This part roofs the wheels and drives of an outdoor robot, carries its electronics and steadies its plastic shell.

Datum: midway between the frame's side plates, level with their tops, over the axle; x left, y rearward, z up, in mm.
- It rests on the plates: M6 at x ±157, y -28 and 205.
- A camera pedestal is bolted through it: M8 at x ±157, y 27 and 97.
- Shell walls: inner faces at x ±226.5, leaning in 2.6°; M5 screws at z 25, y -71 and 153.
- Computer: M4 at x -136 and 30, y -170 and -70.
- Circuit board on M3 posts: x 65 and 185, y -167 and -57. Its hood: M4 at x 47 and 203, y -162 and -62.
- Charging push rod: M4 at x -105 and 36, y 137 and 189; 300 N along x at z 79.
- Leads pass beyond y -200 and 225.
- 150 a year.

One bent sheet can do all three jobs if it reaches from wall to wall. I use 3.04 mm 5052 aluminium, which is light and needs no paint under the shell. It is cut by laser, and both sides are bent up.

The upturned sides rise 35 mm above the top face and lean in by 2.6°, so they lie flat against the shell. Their 6.4 mm holes take clinch nuts, because nobody can reach behind once the shell is on. The units on top get 5.4 mm holes for M4 nuts, and the circuit board 4.2 mm holes for press-in posts. Frame and pedestal bolts pass through plain clearance holes.

The push rod decides the thickness. 300 N at 76 mm above the deck is a couple of 23 N m, which bends the sheet between the frame bolts with up to 8.8 N m. Over a strip 100 mm wide that is 57 MPa, a third of yield. From y -196 to 222 it leaves the leads their way down.

CAD program (build123d, mm):

```python
"""Deck. Reaches from wall to wall, and so roofs both wheels.

The origin lies on the floor under the axle, 326 below the brief's datum; x and y are the same.
"""

import math
from build123d import *

PAN_Y = 62
GAUGE_16 = 1.52
GAUGE_14 = 1.9
GAUGE_13 = 2.28
GAUGE_11 = 3.04
PLATE_5 = 4.76
PLATE_6 = 6.35
LEAF_T = 0.38
BEND_RADIUS = {LEAF_T: 2, GAUGE_16: 2, GAUGE_14: 2, GAUGE_13: 3, GAUGE_11: 4, PLATE_5: 6, PLATE_6: 8}
CLEAR = {2: 2.4, 3: 3.4, 4: 4.5, 5: 5.5, 6: 6.6, 8: 9}  # ISO 273 medium
CLINCH = {4: (5.4, 7.9, 2), 5: (6.4, 8.7, 2), 6: (8.7, 11, 4), 8: (10.5, 12.7, 5.5)}  # self-clinching nuts: hole, body, height
GASKET = 1
WALL = 4.3
DRAFT = 2.6
SKIRT_X = 238
SKIRT_Z = 168
DECK_TAB_SCREWS = [(-71, 351), (153, 351)]
CHEEK_TOP = 326
DECK_TOP = CHEEK_TOP + GAUGE_11
BOLT_X = 157
DECK_FRONT = -196
DECK_REAR = 222
CHARGER_Y = 163
CONTROL_BOARD = (130, 120)
CONTROL_AT = (125, -112)
HOOD_W = 138
HOOD_FOOT = 14


def tan(angle):
    return math.tan(math.radians(angle))


def side_x(z):
    """Half the shell's width at a height."""
    return SKIRT_X - (z - SKIRT_Z) * tan(DRAFT)


def seat(x, y, z, way=(0, 0, 1)):
    """A place on a face, with its z pointing out of that face."""
    return Plane((x, y, z), z_dir=way).location


def grid_of(xs, ys, z=0, way=(0, 0, 1)):
    return [seat(x, y, z, way) for x in xs for y in ys]


def pair(size, middle=0):
    return middle - size / 2, middle + size / 2


def within(frames, places):
    """Each place in each frame."""
    return [f * p for f in (frames if isinstance(frames, list) else [frames]) for p in places]


def outline(corners):
    """A polygon from corners (x, y) or (x, y, radius)."""
    area = sum(a[0] * b[1] - a[1] * b[0] for a, b in zip(corners, corners[1:] + corners[:1]))
    with BuildSketch() as sketch:
        Polygon(*[c[:2] for c in (corners if area > 0 else corners[::-1])], align=None)
        for corner in corners:
            if len(corner) > 2 and corner[2]:
                fillet(sketch.vertices().sort_by_distance((*corner[:2], 0))[0], corner[2])
    return sketch.sketch


def mirrored(corners):
    """The corners of one half, followed by their mirror image about x = 0."""
    return corners + [(-c[0], *c[1:]) for c in corners[::-1]]


def strip(line, t, r):
    """The section of a sheet of thickness t that follows a middle line, with inside radius r."""
    points, sides = [Vector(p) for p in line], {1: [], -1: []}
    ways = [(b - a).normalized() for a, b in zip(points, points[1:])]
    for point, before, after in zip(points, ways[:1] + ways, ways + ways[-1:]):
        mitre = Vector(-before.Y - after.Y, before.X + after.X) / (1 + before.dot(after))
        turn = before.cross(after).Z
        for side, corners in sides.items():
            corner = point + mitre * (side * t / 2)
            corners.append((corner.X, corner.Y, 0 if abs(turn) < 1e-9 else r if turn * side > 0 else r + t))
    return outline(sides[1] + sides[-1][::-1])


def fold(section, reach):
    """Bent sheet from its section (plane, middle line, thickness), to each side of that plane."""
    plane, line, t = section
    extrude(plane * strip(line, t, BEND_RADIUS[t]), reach, both=True)


def trim(plane, corners, mode=Mode.INTERSECT):
    """Keeps, or cuts away, what lies inside an outline as seen square to a plane."""
    extrude(plane * outline(corners), 600, both=True, mode=mode)


def boss(d, places, z0, z1, mode=Mode.ADD):
    """A cylinder from z0 to z1 along the z of each place."""
    add([Solid.make_cylinder(d / 2, z1 - z0, Plane(p * Pos(0, 0, z0))) for p in places], mode=mode)


def drill(d, places, depth, start=0):
    """A hole into the face of each place, from start to depth."""
    boss(d, places, -depth, -start, Mode.SUBTRACT)


def on_side(y, z, s=1, sunk=0):
    """A place on the shell's left (1) or right (-1) wall."""
    return seat(s * side_x(z), y, z, (s, 0, tan(DRAFT))) * Pos(0, 0, -sunk)


def on_sides(spots, sunk=0):
    return [on_side(y, z, s, sunk) for s in (1, -1) for y, z in spots]


DECK_SCREWS = grid_of(pair(2 * BOLT_X), [-28, 205], DECK_TOP)
PEDESTAL_BOLTS = grid_of(pair(2 * BOLT_X), pair(70, PAN_Y), DECK_TOP + PLATE_5)
COMPUTER = Pos(-53, -120, DECK_TOP)
COMPUTER_SCREWS = grid_of(pair(166), pair(100), 4.5)
ACTUATOR_SCREWS = grid_of((-105, 36), pair(52, CHARGER_Y), DECK_TOP + 5)
CONTROL = Pos(*CONTROL_AT, CHEEK_TOP + 12)
CONTROL_HOLES = grid_of(pair(CONTROL_BOARD[0] - 10), pair(CONTROL_BOARD[1] - 10))
HOOD = Pos(*CONTROL_AT, DECK_TOP)
HOOD_SCREWS = grid_of(pair(HOOD_W + 2 * HOOD_FOOT - 10), pair(100), GASKET + GAUGE_16)
HALF_11 = GAUGE_11 / 2
ACROSS = Plane.XZ  # sections of sheets whose bends run lengthwise


def under_wall(z, t):
    """The middle line of a sheet that lies against the inside of the shell's wall."""
    return side_x(z) - (WALL + t / 2) * math.hypot(1, tan(DRAFT)), z


DECK_SECTION = ACROSS, mirrored([under_wall(364, GAUGE_11), under_wall(DECK_TOP - HALF_11, GAUGE_11)]), GAUGE_11

with BuildPart() as deck:
    fold(DECK_SECTION, 300)
    trim(Plane.XY, mirrored([(240, DECK_FRONT), (240, DECK_REAR)]))
    drill(CLINCH[5][0], on_sides(DECK_TAB_SCREWS), 10)
    drill(CLEAR[6], DECK_SCREWS, GAUGE_11)
    drill(CLEAR[8], PEDESTAL_BOLTS, 10)
    drill(CLINCH[4][0], within(COMPUTER, COMPUTER_SCREWS) + ACTUATOR_SCREWS + within(HOOD, HOOD_SCREWS), 10)
    drill(4.2, within(CONTROL, CONTROL_HOLES), 14)

result = deck.part
```
